Guests take their dishes from this tray, which a robot carries in front of it; 300 are needed a year.

It holds 5 kg, with room for two 160 mm bowls side by side, and keeps a spilt bowl of soup off the floor. Staff lift it off and put it through the dishwasher, so no edge may cut and no corner may hold dirt.

It rests on a level frame of 10 mm round tube, 433 x 333 mm between centre lines, with 39.5 mm corner radii. It must drop in from above and stay put when the robot brakes or someone brushes past. Nothing stands inside the frame for 42 mm below its top. The tray hangs well ahead of the wheels, so each gram counts against the robot's balance.

Dishwashers and food call for stainless, and balance calls for thin sheet: 0.6 mm of 304 gives a tray of just under 1 kg. It is drawn in one stroke from a laser-cut blank, since a blanking tool wouldn't pay at 300 a year.

**Pan.** It is 40 mm deep with a flat floor of about 383 x 283 mm, enough for both bowls. The walls lean 20 degrees, and the floor's corners have 20 mm radii and its edge 8 mm, which help the draw and are easy to wipe.

**Rim.** The flat rim reaches out to 450 x 350 mm, so it lies on the frame's tube. Its edge is rolled under through 285 degrees to a 4 mm bead. The bead hides the cut edge, stiffens the thin sheet, and hangs just outside the frame, where it stops the tray from sliding. Rolling leaves a gap of about 1 mm under the rim, which faces inward. Left open, it lets in water that can't drain, and misses the need that no corner holds dirt: upright, the bead keeps dirty water almost 2 mm deep, and upside down or on edge a part of it stays full too. So the gap is sealed all round, after rolling, cleaning and drying, with food-grade silicone that stands the dishwasher. The seal slopes from the bead to the rim's underside, which leaves no groove to wipe out. It weighs about 2 g and stays about 1 mm clear of the frame's tube. Inside the frame the wall clears the tube by about 1.5 mm.

The part in CadQuery (millimetres):

```python
"""Upper tray."""

import math
import cadquery as cq

TRAY_T, TRAY_DRAFT, TRAY_FLOOR_R, TRAY_LIP_R, TRAY_CORNER = 0.6, 20, 8, 4, 20
BEAD_D, BEAD_TURN = 4, 285  # the rim is rolled under, so many degrees
BEAD_SEAL = 1  # how far the seal of the bead's gap slopes inward under the rim
UPPER_TRAY = (450, 350, 40, 28)


def cos(degrees):
    return math.cos(math.radians(degrees))


def sin(degrees):
    return math.sin(math.radians(degrees))


def tan(degrees):
    return math.tan(math.radians(degrees))


def rounded_outline(wide, deep, corner, z):
    """A rectangle with rounded corners, as a wire at height z."""
    outline = cq.Sketch().rect(wide, deep).vertices().fillet(corner).reset().wires().val()
    return outline.moved(cq.Location((0, 0, z)))


def tray_form(size, skin=0):
    """All that lies above a tray's underside, or that far in from it."""
    wide, deep, high, rim = size
    grown = lambda z: z * tan(TRAY_DRAFT) - skin / cos(TRAY_DRAFT)
    lip = high - TRAY_T + skin
    outlines = [
        rounded_outline(wide - 2 * (rim - grown(z)), deep - 2 * (rim - grown(z)), TRAY_CORNER + grown(z), z)
        for z in (skin, lip)
    ]
    above = cq.Workplane("XY", origin=(0, 0, lip)).box(wide + 80, deep + 80, 10, centered=(True, True, False))
    lip_edges = cq.selectors.BoxSelector((-wide / 2, -deep / 2, lip - 0.01), (wide / 2, deep / 2, lip + 0.01))
    return (
        cq.Workplane(obj=cq.Solid.makeLoft(outlines))
        .union(above)
        .edges("<Z")
        .fillet(TRAY_FLOOR_R - skin)
        .edges(lip_edges)
        .fillet(TRAY_LIP_R + skin)
    )


def flanged_pan(size, beyond):
    """The drawn pan, with a flat flange that ends so far beyond the tray's size."""
    return (
        cq.Workplane("XY")
        .rect(size[0] + 2 * beyond, size[1] + 2 * beyond)
        .extrude(size[2] + 1)
        .edges("|Z")
        .fillet(TRAY_CORNER + size[3] + beyond)
        .intersect(tray_form(size))
        .cut(tray_form(size, TRAY_T))
    )


size = UPPER_TRAY

wide, deep, high, rim = size
edge = rounded_outline(wide - BEAD_D, deep - BEAD_D, TRAY_CORNER + rim - BEAD_D / 2, high - BEAD_D / 2)


def bead_point(radius, angle):
    """A point of the bead's section, about the bead's centre."""
    return ((wide - BEAD_D) / 2 + radius * cos(angle), high - BEAD_D / 2 + radius * sin(angle))


outside, inside = BEAD_D / 2, BEAD_D / 2 - TRAY_T
start, middle, end = 90, 90 - BEAD_TURN / 2, 90 - BEAD_TURN
bead = (
    cq.Workplane("XZ")
    .moveTo(*bead_point(outside, start))
    .threePointArc(bead_point(outside, middle), bead_point(outside, end))
    .lineTo(*bead_point(inside, end))
    .threePointArc(bead_point(inside, middle), bead_point(inside, start))
    .close()
    .sweep(edge, transition="transformed")
)

inner, low, top = wide / 2 - BEAD_D + TRAY_T / 2, high - BEAD_D / 2, high - TRAY_T / 2
# food-grade silicone shuts the bead's gap; it is drawn as one with the steel
seal = (
    cq.Workplane("XZ")
    .polyline([(inner, low), (inner + TRAY_T, low), (inner + TRAY_T, top), (inner - BEAD_SEAL, top)])
    .close()
    .sweep(edge, transition="transformed")
)

result = flanged_pan(size, -BEAD_D / 2).union(bead).union(seal)
```
